On the 1.0 mm shaft of a tiny motor sits the first pinion of a servo's gear train. It drives a 48-tooth acetal wheel of module 0.2, profile shift -0.5, at 5.7 mm centres and a ratio of 5.33:1. Measured from the motor's front face, the wheel's teeth lie between 1.0 and 1.8 mm, the motor's nose ends at 0.7 mm and the shaft at 2.65 mm. The pinion reverses constantly, turns at up to 20,500 rpm, and must pass 1.8 mN m without slipping, from -10 to 50 °C. Production is 50,000 a year.

The ratio and centres call for nine teeth. A standard nine-tooth pinion would be undercut, since the shift needed to avoid it is (17 - 9) / 17 = 0.47 modules. I use 0.5, which matches the wheel's -0.5 and keeps the centres at 5.7 mm. The tips come to 2.36 mm across.

The tooth section is constant, so the part is cut from drawn brass pinion wire: faced, drilled, parted off and reamed. No tooth is cut singly. Brass also keeps its grip on the shaft, where a plastic ring this thin would creep.

The bore is 0.99 mm, a light press fit. A tighter one would strain the little metal left under the roots.

The pinion is 1.8 mm long although the wheel is only 0.8 mm wide. It fills the shaft from 0.15 mm above the nose to the end, and the extra length is there for grip.

The part in FreeCAD (millimetres):

```python
"""Motor pinion. Origin: the middle of the lower end, 0.85 mm above the motor's front face."""

import FreeCAD as App
import Part
from FreeCAD import Vector
from math import acos, cos, degrees, pi, radians, sin, tan

STAGE_1 = (0.2, (9, 0.5, 0.9, 0.35))  # module, pinion (count, shift, addendum, foot)
PRESSURE_ANGLE = 20
BACKLASH = 0.1  # modules
PINION_L = 1.8
PINION_BORE = 0.99


def polar(radius, angle):
    return Vector(radius * cos(radians(angle)), radius * sin(radians(angle)), 0)


def tip_radius(module, gear):
    count, shift, addendum, foot = gear
    return module * (count / 2 + shift + addendum)


def gear_outline(module, gear, first=0.0):
    """Involute teeth with fully rounded roots, thinned by half the backlash, with one tooth at the angle `first`."""
    count, shift, addendum, foot = gear
    alpha = radians(PRESSURE_ANGLE)
    pitch_r = module * count / 2
    base_r, foot_r, tip_r = pitch_r * cos(alpha), pitch_r - module * foot, tip_radius(module, gear)
    thickness = module * (pi / 2 + 2 * shift * tan(alpha) - BACKLASH / 2)
    step = 360 / count

    def half_angle(r):
        roll = acos(min(base_r / r, 1))
        return degrees(thickness / (2 * pitch_r) + tan(alpha) - alpha - tan(roll) + roll)

    radii = [tip_r + (foot_r - tip_r) * k / 7 for k in range(8)]
    flanks = []
    for side in (-1, 1):
        curve = Part.BSplineCurve()
        curve.interpolate([polar(r, side * half_angle(r)) for r in radii])
        flanks.append(curve.toShape())
    tip = Part.Arc(*[polar(tip_r, side * half_angle(tip_r)) for side in (-1, 0, 1)]).toShape()

    # The root arc leaves the flank tangentially and is deepest in the middle of the gap
    start, end = polar(foot_r, half_angle(foot_r)), polar(foot_r, step - half_angle(foot_r))
    chord = end - start
    tangent = flanks[1].tangentAt(flanks[1].LastParameter)
    depth = chord.Length / 2 * tan(tangent.getAngle(chord) / 2)
    middle = (start + end) * 0.5 - polar(depth, step / 2)
    root = Part.Arc(start, middle, end).toShape()

    tooth = [flanks[0], tip, flanks[1], root]
    edges = [edge.rotated(Vector(0, 0, 0), Vector(0, 0, 1), first + k * step) for k in range(count) for edge in tooth]
    return Part.Face(Part.Wire(edges))


def pinion_outline(stage):
    """A stage's pinion, with a gap toward -x."""
    module, pinion = stage
    return gear_outline(module, pinion, 180 + 180 / pinion[0])


pinion = pinion_outline(STAGE_1).extrude(Vector(0, 0, PINION_L))
pinion = pinion.cut(Part.makeCylinder(PINION_BORE / 2, PINION_L))

result = pinion
Part.show(result)
```
